- Keeps walls off the blades of a 46 g quadcopter from the side, and houses its lights. A bump at 1 m/s brings 23 mJ.
- From the craft's centre, z from the floor; r along the diagonals:
- Rotors: 49 mm across at (±33.5, ±33.5), blades between z 39.1 and 42.3.
- Arm ends: rims at z 26.5, 7 wide, from the 11.2 mm pods and motor covers at r 47.4 out to r 59.5. Inside each, a floor at z 23.6 between cheeks 3.2 apart. A 1.4 mm screw comes up at r 56.2, tip at z 26.8.
- Lights: flexible tape 2.7 x 0.2 without adhesive, 18 LEDs standing 0.8 proud; light must leave downward. Two 0.7 mm leads arrive along the front left arm and must withstand a tug.
- Whole craft within 150 x 150 x 50 mm.
- Mass matters: every gram costs flying time.
- 100,000 a year.

The band has to give in a bump and spring back, so I mould it in PA6. A rounded square 134 mm across leaves 5.0 mm to the nearest blade tip. Absorbing 23 mJ over that gap means 4.6 N on average; whether this slender band holds is for a bump test.

Its section is a downward channel, 3.2 x 4.5 mm with 0.85 mm walls: about 4 g. The tape stands on edge in it. Ramped ribs on the inner wall steer it outward, and it springs behind 0.23 mm barbs on the outer wall. In the corners it pulls away from that wall, so a drop of glue there and at each end must hold it.

Four struts, also channels, rise from the arm ends to the corners and pass about 2.5 mm from the blade tips, the tightest place in a corner bump. Two pips 0.6 mm apart are to keep a tug off the tape: the leads lie between them one above the other in the channel, there 1.5 mm deep, and each is squeezed by 0.1 mm. A gap of 1.4 mm would just fit the pair side by side, 2 x 0.7 mm, and not grip it; in one of 1.2 mm one lead could slip over the other and lie loose. The pips' hold is still to be tested. Each strut root caps its arm end, and a 2.8 mm boss drops between the cheeks to take the screw.

All hollows open downward; the low barbs strip off the core without slides.

The part in build123d (millimetres):

```python
"""Guard."""

import math
from build123d import *

WALL = 0.9
STOUT_WALL = 1.1  # the floors of the arm ends
DRAFT = 1.0
PLAY = 0.1
CORNERS = {"front right": 45, "front left": 135, "rear left": 225, "rear right": 315}
MOTOR_SPACING = 67
MOTOR_R = MOTOR_SPACING / math.sqrt(2)  # sizes that end in _R are distances from the centre, along an arm
BELLY_Z = 18
ARM_Z = 22.5
SEAM_Z = 26.5
ARM_TOP_Z = 29.2
GUARD_Z = 38.5
SCREW_D = 1.4
PILOT_D = 1.1
BOSS_D = 3.0
ARM_W = 7
STUB_R = 59.5
ARM_EDGE = 0.9
LEG_SCREW_R = 56.2
POD_D = 10.6
POD_DRAFT = 2
POD_RIM_D = POD_D + 2 * (SEAM_Z - BELLY_Z) * math.tan(math.radians(POD_DRAFT))
WIRE_D = 0.7
GUARD_W, GUARD_CORNER, GUARD_BOW = 134, 31, 700  # across, corner radius, radius of each side
GUARD_H, GUARD_T, GUARD_WALL, GUARD_STEP = 4.5, 3.2, 0.85, 1  # the inner wall is shorter than the outer by the step
STRUT_W, STRUT_H, STRUT_ROOF = 5.2, 3, 1.2
STRUT = [(58.6, 26.5), (65.2, 29.7), (71.8, 33.9), (77.9, GUARD_Z + GUARD_STEP)]  # lower edge: distance from the centre, height
PIP_R, PIP_GAP = 68.5, WIRE_D - 0.1  # the gap squeezes each lead by 0.1
STRIP_W = 2.7
STRIP_Z = GUARD_Z + GUARD_H - GUARD_WALL - PLAY - STRIP_W
STRIP_RIB, STRIP_BARB, STRIP_RAMP = 0.5, 0.18, 1  # what a rib and a barb stand into the channel, counted from its walls at the roof, and the rib's lead-in
LED_COUNT = 18
ON_FLOOR = (Align.CENTER, Align.CENTER, Align.MIN)


def level(z):
    return Plane.XY.offset(z)


def lean(height, angle=DRAFT):
    return height * math.tan(math.radians(angle))


def four_arms():
    return PolarLocations(0, 4, CORNERS["front right"])


def on_arm(corner, r=0, z=0):
    """The place at r along an arm, with x pointing outward."""
    return Rot(0, 0, CORNERS[corner]) * Pos(r, 0, z)


def guard_outline(inset):
    """The guard in plan: four bowed sides and four round corners, set in by inset."""
    back, reach = GUARD_BOW - GUARD_W / 2, GUARD_BOW - GUARD_CORNER
    centre = (math.sqrt(2 * reach**2 - back**2) - back) / 2
    join = Vector(centre, centre) + Vector(centre + back, centre).normalized() * (GUARD_CORNER - inset)
    with BuildLine() as quarter:
        ThreePointArc((join.X, -join.Y), (GUARD_W / 2 - inset, 0), join)
        RadiusArc(join, (join.Y, join.X), inset - GUARD_CORNER)
    return Wire([edge.rotate(Axis.Z, 90 * k) for k in range(4) for edge in quarter.edges()])


def guard_band(outer, inner, top_z, bottom_z, draft):
    """A closed band between two insets at top_z, which narrows downward by draft."""
    shift = lean(top_z - bottom_z, draft)
    with BuildPart() as band:
        for inset, way, mode in ((outer, 1, Mode.ADD), (inner, -1, Mode.SUBTRACT)):
            loft([Pos(Z=top_z) * Face(guard_outline(inset)), Pos(Z=bottom_z) * Face(guard_outline(inset + way * shift))], ruled=True, mode=mode)
    return band.part


def strut_bar(stations, width, low, high, draft, edge):
    """A bar along x through stations, from low to high above them, narrowing downward by draft."""
    with BuildPart() as bar:
        for r, z in stations:
            with BuildSketch(Plane.YZ.offset(r)) as section:
                foot = width / 2 - lean(high - low, draft)
                Polygon((-foot, z + low), (foot, z + low), (width / 2, z + high), (-width / 2, z + high), align=None)
                fillet(section.vertices().group_by(Axis.Y)[-1], edge)
        loft()
    return bar.part


def guard_corner():
    """One strut along x with the cap at its root, solid, and the channel to be cut from it."""
    inner_r = MOTOR_R + POD_RIM_D / 2 - 1.5
    strut = strut_bar(STRUT, STRUT_W, 0, STRUT_H, DRAFT, 0.4)
    run = [(r + 0.6 * (k == len(STRUT) - 1) - 0.6 * (k == 0), z + 0.5 * (k == len(STRUT) - 1) - 0.2 * (k == 0)) for k, (r, z) in enumerate(STRUT)]
    groove = strut_bar(run, STRUT_W - 2 * WALL, -1, STRUT_H - STRUT_ROOF, -DRAFT, 0.25)
    with BuildPart() as solid:
        with BuildSketch(level(SEAM_Z)):
            with Locations((inner_r, 0)):
                Rectangle(STUB_R - inner_r, ARM_W, align=(Align.MIN, Align.CENTER))
        extrude(amount=ARM_TOP_Z - SEAM_Z, taper=DRAFT)
        fillet(solid.faces().sort_by(Axis.Z)[-1].edges().filter_by(Axis.X), ARM_EDGE)
        with Locations((MOTOR_R, 0, SEAM_Z)):
            Cylinder(POD_RIM_D / 2 + 0.2, ARM_TOP_Z - SEAM_Z, align=ON_FLOOR, mode=Mode.SUBTRACT)
        add(strut)
    with BuildPart() as channel:
        add(groove)
        with BuildSketch(level(SEAM_Z)):
            with Locations((inner_r - 1, 0)):
                Rectangle(STUB_R - WALL - inner_r + 1, ARM_W - 2 * WALL, align=(Align.MIN, Align.CENTER))
        extrude(amount=ARM_TOP_Z - WALL - SEAM_Z, taper=DRAFT)
        with BuildSketch(level(SEAM_Z)):  # two pips pinch the leads, which lie one above the other
            with Locations((PIP_R, 0)), GridLocations(0, PIP_GAP + 2, 1, 2):
                Rectangle(WALL, 2)
        extrude(amount=GUARD_Z - SEAM_Z, mode=Mode.SUBTRACT)
    return solid.part, channel.part


def channel_places(inset, shift, z):
    """LED_COUNT places round the guard, shift pitches on from the front left corner, with y pointing inward."""
    track = guard_outline(inset)
    first = track.param_at_point(track.closest_points(on_arm("front left", GUARD_W).position)[0])
    shares = [(first + (k + shift) / LED_COUNT) % 1 for k in range(LED_COUNT)]
    return [Plane(track @ s + Vector(0, 0, z), x_dir=track % s, z_dir=(0, 0, 1)).location for s in shares]


def strip_keepers():
    """A rib for the inner wall, whose ramp steers the strip outward, and a barb for the outer wall, behind which the strip springs."""
    depth, ledge = GUARD_H - WALL / 2 - GUARD_STEP, STRIP_Z - PLAY - GUARD_Z
    with BuildPart() as rib:
        with BuildSketch(Plane.YZ):
            Polygon((0.2, 0), (-STRIP_RIB, STRIP_RAMP), (-STRIP_RIB - lean(depth), depth), (0.2, depth), align=None)
        extrude(amount=WALL / 2, both=True)
    with BuildPart() as barb:
        with BuildSketch(Plane.YZ):
            Polygon((-0.2, 0), (STRIP_BARB, ledge - 0.25), (STRIP_BARB, ledge - 0.1), (-0.2, ledge + 0.1), align=None)
        extrude(amount=WALL, both=True)
    return rib.part, barb.part


top_z, floor_z = GUARD_Z + GUARD_H, ARM_Z + STOUT_WALL
ring = guard_band(0, GUARD_T, top_z, GUARD_Z, DRAFT)
ring_channel = guard_band(GUARD_WALL, GUARD_T - GUARD_WALL, top_z - GUARD_WALL, GUARD_Z - 0.5, -DRAFT)
step = guard_band(GUARD_T / 2, GUARD_T + 1, GUARD_Z + GUARD_STEP, GUARD_Z - 0.5, 0)
(strut, strut_channel), (rib, barb) = guard_corner(), strip_keepers()
ribs, barbs = channel_places(GUARD_T - GUARD_WALL, 0.72, GUARD_Z + GUARD_STEP), channel_places(GUARD_WALL, 0.28, GUARD_Z)
with BuildPart() as guard:
    add(ring)
    fillet(guard.edges().group_by(Axis.Z)[-1], 0.4)
    add(step, mode=Mode.SUBTRACT)
    with four_arms():
        add(strut)
    add(ring_channel, mode=Mode.SUBTRACT)
    with four_arms():
        add(strut_channel, mode=Mode.SUBTRACT)
    with Locations(*ribs):
        add(rib)
    with Locations(*barbs):
        add(barb)
    # Bosses for the screws, which stand on the floor of each arm end
    with BuildSketch(level(floor_z)):
        with PolarLocations(LEG_SCREW_R, 4, CORNERS["front right"]):
            Circle(BOSS_D / 2 - 0.1)
    extrude(amount=ARM_TOP_Z - WALL / 2 - floor_z, taper=-DRAFT)
    with Locations(Plane((0, 0, floor_z), z_dir=(0, 0, -1))):
        with PolarLocations(LEG_SCREW_R, 4, CORNERS["front right"]):
            CounterSinkHole(PILOT_D / 2, SCREW_D / 2 + PLAY, ARM_TOP_Z - WALL - floor_z, 90)

result = guard.part
```
